The sound module of a toddler's book needs a body that holds everything and forms part of the back cover's face. Take the middle cell's axis as origin, x toward the fore edge, z inward from the face. The body lies in a hollow of 111 x 55 mm centred at x = 8; a lid closes it at z = 7.3. The cover round it is 0.5 mm thick. It holds three cells, 11.6 x 3.1 mm, at y = 0 and ±15; a screwed door, 33 x 45 x 1.4 mm, centred at x = -7, with tongues at x = 9.5 and an M2 nut at x = -18; a 62 x 39 mm board centred at x = -1, with its underside at z = 5.7 and an 8 mm hole round the nut's boss; a slide switch at x = 22.5; and a speaker, 28 x 5 mm, at x = 44.5, behind six 5 mm holes in the cover on a 17 mm circle. Four 4 mm film leads enter at y = ±4 and ±12. Contacts push about 9 N on the door; a 90 N pull must not free a cell. 20,000 a year.

At this volume one ABS moulding can do most of the holding. It is a tray with walls of 1.2 mm and 3 degrees of draft. Only the area round door and slider stands out through the cover, flush with it.

The door lies on a ledge 1.5 mm deep. Its tongues hook behind a 1.4 mm lip, and a window above each lip lets a two-plate mould form it without a slide. The wells have at least 0.2 mm of play round a cell, and notches between them let a nail in behind it.

Rails and four posts carry the board, a collar takes side loads off the switch's pins, and a pocket under the lid traps the nut. The speaker sits 0.5 mm above the floor for its cone, over eighteen 1.6 mm holes.

At the spine end, four open stalls take the leads' slack. Notches of 4.4 mm in their end wall guide the leads to the board.

The part in CadQuery (millimetres):

```python
"""Housing."""

import cadquery as cq
from math import cos, radians, sin, tan

WRAP_T = 0.5
PATCH_AT = {1: (96, -29), 2: (70, 40), 3: (110, 10), 5: (65, -45)}  # the book's touch patches, one to each lead; only their number matters here
TAIL_W = 4
HEAD_L = 5
LANE_PITCH = 8  # the tails cross the spine side by side, over 60 mm from its open ends
LANE = {n: LANE_PITCH * (i - 1.5) for i, n in enumerate(sorted(PATCH_AT, key=lambda n: PATCH_AT[n][1]))}
WALL, DECK_T, DRAFT, PLAY, ROOT_R = 1.2, 1, 3, 0.2, 0.3
TRAY_X, TRAY_L, TRAY_W, TRAY_R = 8, 110, 54, 4
RIM = 7.3
STALL_L = 12.5  # room for a tail's slack
PLINTH_X, PLINTH_L, PLINTH_W = -6, 38, 48
DOOR_X, DOOR_L, DOOR_W, DOOR_T, DOOR_R, DOOR_GAP = -7, 33, 45, 1.4, 2, 0.3
DOOR_Z = 0.1  # the door is sunk this far into the cover, and its tongues have as much play
TONGUE_L, TONGUE_W, CORNER_TONGUE_W = 4, 6, 3  # those at the corners keep the door's edges shut over the outer cells
SCREW_X = -18
SCREW_BOSS_D = 7
SCREW_BOSS_H = 3
TIP_HOLE = 2.4
NUT_AF = 4
NUT_Z = 5.3
CELL_D = 11.6
CELL_PITCH = 15
WELL_D, NOTCH_L, NOTCH_W = CELL_D + 2 * PLAY, 6, 5  # a nail reaches behind each cell in the notches between the wells
SWITCH_L = 8.5
SWITCH_W = 3.7
COLLAR_H = 1.5
SWITCH_X = 22.5
RECESS_L, RECESS_W, RECESS_R = 8, 14, 2  # keeps the slider below the cover's face
SPEAKER_X, SPEAKER_D, SPEAKER_SEAT = 44.5, 28, 2.2
SOUND_R = 8.5
SOUND_N = 6
GRILLE_D, GRILLE_R = 1.6, 1.5  # three small holes in the housing behind each hole of the cover
BOARD_T = 0.8
BOARD_Z = 5.7
POSTS = [(x, side * CELL_PITCH / 2) for x in (-10.5, 15) for side in (-1, 1)]
POST_D = 3.8
PILOT_D = 1.35
PILOT_DEPTH = 3.7
PILLARS, PILLAR_D = [(SPEAKER_X + x, y) for x in (-10, 10) for y in (-18, 18)], 1.6  # under the lid
STRIP_T = 0.15
LEAF_W = 5
LEAF_RAIL = -10.5
TAB_W = 3.5
TAB_RAIL = 12
TAB_WINDOW = 7
LEDGE = DOOR_Z + DOOR_T
FLOOR_TOP, DECK_TOP, BOARD_TOP = WRAP_T + WALL, LEDGE + DECK_T, BOARD_Z + BOARD_T
WELL_TOP, SLOPE = BOARD_Z - DECK_T, tan(radians(DRAFT))
DOOR_END = DOOR_X + DOOR_L / 2
TRAY_START = TRAY_X - TRAY_L / 2
STALLS_W = len(LANE) * LANE_PITCH + WALL
HEAD_X = TRAY_START + STALL_L + 2 * WALL + PLAY
CLAMP_X = HEAD_X + HEAD_L / 2
CELLS = [i * CELL_PITCH for i in (-1, 0, 1)]
TONGUES = [(CELL_PITCH, TONGUE_W), (DOOR_W - 2 * DOOR_R, CORNER_TONGUE_W)]  # pitch and width of each pair


def place(block, points):
    return cq.Workplane().pushPoints(points).eachpoint(lambda loc: block.val().moved(loc))


def drafted(length, width, height, radius=0, draft=DRAFT):
    """A block that stands on the origin and narrows upward."""
    outline = cq.Sketch().rect(length, width)
    if radius:
        outline = outline.vertices().fillet(radius)
    return cq.Workplane().placeSketch(outline).extrude(height, taper=draft)


def sunk(length, width, depth, radius=0, draft=DRAFT):
    """A block that hangs from the origin and narrows downward."""
    return drafted(length, width, depth, radius, draft).rotate((0, 0, 0), (1, 0, 0), 180)


def rib(length, width, top):
    """A block to stand on the floor, with its size given at the top."""
    height = top - FLOOR_TOP
    spread = 2 * height * tan(radians(1))
    return drafted(length + spread, width + spread, height, draft=1)


def cone(d, height):
    """A drafted boss or well, with its diameter given at the top."""
    return cq.Workplane(obj=cq.Solid.makeCone(d / 2 + height * SLOPE, d / 2, height))


def plinth():
    """The housing's face round the door and the slider, flush with the cover."""
    door = cq.Sketch().rect(PLINTH_L, PLINTH_W).vertices().fillet(DOOR_R + WALL)
    slider = cq.Sketch().rect(2 * (RECESS_L + WALL), RECESS_W + 2 * POST_D).vertices().fillet(RECESS_R + WALL)
    return (
        cq.Workplane().placeSketch(door).extrude(DECK_TOP).translate((PLINTH_X, 0, 0))
        .union(cq.Workplane().placeSketch(slider).extrude(DECK_TOP).translate((SWITCH_X - RECESS_L / 2, 0, 0)))
    )


def outer_pockets():
    """What opens to the back of the book: seats for door and screw boss, the cells' wells, the slider's recess."""
    door = drafted(DOOR_L + 2 * DOOR_GAP, DOOR_W + 2 * DOOR_GAP, LEDGE, DOOR_R + DOOR_GAP)
    recess = drafted(RECESS_L, RECESS_W, LEDGE, RECESS_R)
    well = cone(WELL_D, WELL_TOP).edges(">Z").fillet(ROOT_R)
    notch = drafted(NOTCH_W + 2 * BOARD_Z * SLOPE, NOTCH_L + 2 * BOARD_Z * SLOPE, BOARD_Z)
    return (
        door.translate((DOOR_X, 0, 0))
        .union(recess.translate((SWITCH_X, 0, 0)))
        .union(place(well, [(PLAY, y) for y in CELLS]))  # the rim contact holds each cell against its well's far side
        .union(place(cone(SCREW_BOSS_D + 2 * DOOR_GAP, SCREW_BOSS_H), [(SCREW_X, 0)]))
        .union(place(notch, [(PLAY, -CELL_PITCH / 2), (PLAY, CELL_PITCH / 2)]))
    )


housing = (
    sunk(TRAY_L, TRAY_W, RIM - WRAP_T, TRAY_R).translate((TRAY_X, 0, RIM))
    .cut(sunk(TRAY_L - 2 * WALL, TRAY_W - 2 * WALL, RIM - FLOOR_TOP, TRAY_R - WALL).translate((TRAY_X, 0, RIM)))
    .union(plinth())
)
for places, d, top in (([(PLAY, y) for y in CELLS], WELL_D + 2 * WALL, BOARD_Z), (POSTS, POST_D, BOARD_Z), (PILLARS, PILLAR_D, RIM),
                       ([(SCREW_X, 0)], SCREW_BOSS_D + 2 * WALL, SCREW_BOSS_H + DECK_T), ([(SCREW_X, 0)], SCREW_BOSS_D, RIM),
                       ([(SPEAKER_X, 0)], SPEAKER_D + 2 * WALL, SPEAKER_SEAT + 1)):  # wells, posts, nut boss, speaker ring
    housing = housing.union(place(cone(d, top - FLOOR_TOP), [(x, y, FLOOR_TOP) for x, y in places]))

# walls of the notches
housing = housing.union(rib(NOTCH_W + 2 * WALL, 2 * CELL_PITCH, BOARD_Z).translate((PLAY, 0, FLOOR_TOP)))
for x, width in ((LEAF_RAIL, LEAF_W), (TAB_RAIL, TAB_W)):  # rails under the contacts' feet
    housing = housing.union(place(rib(DECK_T, width + 2 * WALL, BOARD_Z), [(x, y, FLOOR_TOP) for y in CELLS]))
# a rib backs the board's end where the tails are sealed and clamped
housing = housing.union(rib(DECK_T, STALLS_W, BOARD_Z).translate((CLAMP_X, 0, FLOOR_TOP)))

floor = housing.faces("|Z").filter(lambda f: abs(f.Center().z - FLOOR_TOP) < 0.01)
deck = housing.faces("|Z").filter(lambda f: abs(f.Center().z - DECK_TOP) < 0.01)
roots = floor.edges().vals() + [e for wire in deck.val().innerWires() for e in wire.Edges()]
housing = housing.newObject(roots).fillet(ROOT_R)

# stalls, open toward the spine
stalls_l = STALL_L + 1.5 * WALL
housing = housing.union(rib(stalls_l, STALLS_W, RIM).translate((TRAY_START + WALL / 2 + stalls_l / 2, 0, FLOOR_TOP)))
housing = housing.cut(
    place(sunk(2 * STALL_L, LANE_PITCH - WALL, RIM - FLOOR_TOP, 1, draft=1), [(TRAY_START + WALL, y, RIM) for y in LANE.values()])
)
housing = housing.cut(  # each tail lies in a notch of the end wall
    cq.Workplane(origin=(0, 0, BOARD_TOP))
    .pushPoints([(HEAD_X - WALL, y) for y in LANE.values()])
    .rect(3 * WALL, TAIL_W + 2 * PLAY)
    .extrude(RIM - BOARD_TOP)
)
housing = housing.cut(outer_pockets())

# seat for the rim, room for the cone; the lid keeps the speaker in it
housing = housing.cut(cq.Workplane(origin=(SPEAKER_X, 0, SPEAKER_SEAT)).circle(SPEAKER_D / 2 + PLAY).extrude(WALL))
housing = housing.cut(
    cq.Workplane(origin=(SPEAKER_X, 0, FLOOR_TOP)).circle(SPEAKER_D / 2 - 1).extrude(2 * (SPEAKER_SEAT - FLOOR_TOP))
)
grille = [
    (SOUND_R * cos(a) + GRILLE_R * cos(a + b), SOUND_R * sin(a) + GRILLE_R * sin(a + b))
    for a in (radians(360 / SOUND_N * i) for i in range(SOUND_N))
    for b in (radians(120 * i) for i in range(3))
]
housing = housing.cut(cq.Workplane(origin=(SPEAKER_X, 0, 0)).pushPoints(grille).circle(GRILLE_D / 2).extrude(RIM))

for x, length, width, depth in ((TAB_RAIL - (WALL + TAB_WINDOW) / 2, TAB_WINDOW, TAB_W + 1.5, BOARD_Z - LEDGE),
                                (-3, 11, LEAF_W + 1, DECK_T + ROOT_R),
                                (TAB_RAIL, WALL, TAB_W + PLAY, STRIP_T), (LEAF_RAIL, WALL, LEAF_W + PLAY, STRIP_T)):
    # windows and seats for the contacts
    housing = housing.cut(place(sunk(length, width, depth), [(x, y, BOARD_Z) for y in CELLS]))
for pitch, width in TONGUES:  # windows for the door's tongues
    housing = housing.cut(
        cq.Workplane(origin=(DOOR_END, 0, DOOR_T))
        .pushPoints([(0, -pitch / 2), (0, pitch / 2)])
        .rect(TONGUE_L + 1, width + 2 * DOOR_GAP)
        .extrude(DECK_TOP - DOOR_T)
    )

# a collar round the switch takes side loads off its pins
housing = housing.union(
    cq.Workplane(origin=(SWITCH_X, 0, LEDGE))
    .rect(SWITCH_W + 2 * (WALL + PLAY), SWITCH_L + 2 * (WALL + PLAY))
    .extrude(DECK_T + COLLAR_H)
)
housing = housing.cut(
    cq.Workplane(origin=(SWITCH_X, 0, LEDGE)).rect(SWITCH_W + 2 * PLAY, SWITCH_L + 2 * PLAY).extrude(DECK_T + COLLAR_H)
)

# the lid traps the nut
housing = housing.cut(
    cq.Workplane(origin=(SCREW_X, 0, NUT_Z)).polygon(6, (NUT_AF + 0.1) / cos(radians(30))).extrude(RIM - NUT_Z)
)
housing = housing.cut(
    cq.Workplane(origin=(SCREW_X, 0, SCREW_BOSS_H)).circle(TIP_HOLE / 2).extrude(NUT_Z - SCREW_BOSS_H)
)
housing = housing.cut(
    cq.Workplane(origin=(0, 0, BOARD_Z - PILOT_DEPTH)).pushPoints(POSTS).circle(PILOT_D / 2).extrude(PILOT_DEPTH)
)

result = housing
```
